- Holds an encoder's code disc on a motor shaft, square and at a fixed height, with no shims.
- Datum: the disc's seat, z = 0, away from the motor positive.
- Disc: 34 mm across, 0.1 mm thick, 10 mm bore, glued on. It has a 1.5 mm hole for a setting pin, 9.2 mm from its axis and 45° from its index. Light passes outside radius 12.2. A fixed mask stands 0.3 mm beyond it, outside radius 11.6.
- Shaft: 6.33 mm, with a flat 2.8 mm from its axis, ending at z = 1.3.
- Height stop: a bearing's inner ring, 10.2 mm across, at z = -12.76. Its shield must not be touched.
- Around it: a 12 mm hole up to z = -9.7, a 14 mm hole up to -7.5, and a lamp housing from radius 10 outward up to -2.7.
- The disc's index must keep its angle to the shaft's flat.
- 600 rpm, up to 90 °C. 20,000 a year.

The disc runs 0.3 mm from a mask, so the hub's length and the squareness of its seat matter most. I turn it from 6061-T6 and cut seat, pilot and bore in one chucking.

The nose is 9 mm across, so it stops on the inner ring only, and it passes the 12 mm hole with 1.5 mm a side. At z = -6.2, above both holes, the hub widens to 15 mm. That gives the M3 set screw about 4.3 mm of wall, and the screw sits on the shaft's flat, 3.8 mm below the disc.

The flange is 22 mm across and 1.5 thick. It supports the thin disc out to radius 11, clear of the light, and it passes above the lamp housing. A 9.96 mm pilot centres the disc.

Opposite the set screw, a 1.5 mm hole takes a pin while the glue cures. That ties the index to the flat, so nobody sets it by eye.

CAD program (FreeCAD, mm):

```python
"""Disc hub. z = 0 is the seat of the disc."""

import FreeCAD as App
import Part
from FreeCAD import Vector

SHAFT_D = 6.35
SHELL_Z = 7
SHELL_L = 36
MIDDLE_Z = SHELL_Z + SHELL_L / 2
BEARING_W = 7.14
BEARING_SPAN = 32
REAR_BEARING_Z = MIDDLE_Z + BEARING_SPAN / 2
REAR_SEAT_Z = REAR_BEARING_Z + BEARING_W
SHAFT_CHAMFER = 0.3
DISC_Z = 60.9
DISC_BORE = 10
HUB_L = DISC_Z - REAR_SEAT_Z  # its nose stops on the rear bearing's inner ring
HUB_D, HUB_BOSS_L, HUB_NOSE_D, HUB_FLANGE_D, HUB_FLANGE_T, HUB_PILOT_H, HUB_PLAY = 15, 6.2, 9, 22, 1.5, 0.9, 0.04
CLOCK_HOLE_D, CLOCK_HOLE_R = 1.5, 9.2  # a pin through disc and hub sets the index to the set screw while the glue cures
SET_SCREW_D = 3
SET_SCREW_DOWN = 3.8


def outline(corners):
    """A face in the XZ plane through corners (x, z)."""
    points = [Vector(x, 0, z) for x, z in corners]
    return Part.Face(Part.makePolygon(points + points[:1]))


bore, nose, out, flange, pilot, c = SHAFT_D / 2, HUB_NOSE_D / 2, HUB_D / 2, HUB_FLANGE_D / 2, (DISC_BORE - HUB_PLAY) / 2, SHAFT_CHAMFER
hub = outline([(bore + c, -HUB_L), (nose - c, -HUB_L), (nose, -HUB_L + c), (nose, -HUB_BOSS_L), (out - c, -HUB_BOSS_L), (out, -HUB_BOSS_L + c), (out, -HUB_FLANGE_T),
               (flange, -HUB_FLANGE_T), (flange, 0), (pilot, 0), (pilot, HUB_PILOT_H - c), (pilot - c, HUB_PILOT_H), (bore, HUB_PILOT_H), (bore, -HUB_L + c)]).revolve(Vector(0, 0, 0), Vector(0, 0, 1), 360)
set_screw_hole = Part.makeCylinder(SET_SCREW_D / 2, flange, Vector(0, 0, -SET_SCREW_DOWN), Vector(1, 0, 0))
clock_hole = Part.makeCylinder(CLOCK_HOLE_D / 2, HUB_L + HUB_PILOT_H, Vector(-CLOCK_HOLE_R, 0, -HUB_L))

result = hub.cut(set_screw_hole).cut(clock_hole)
Part.show(result)
```
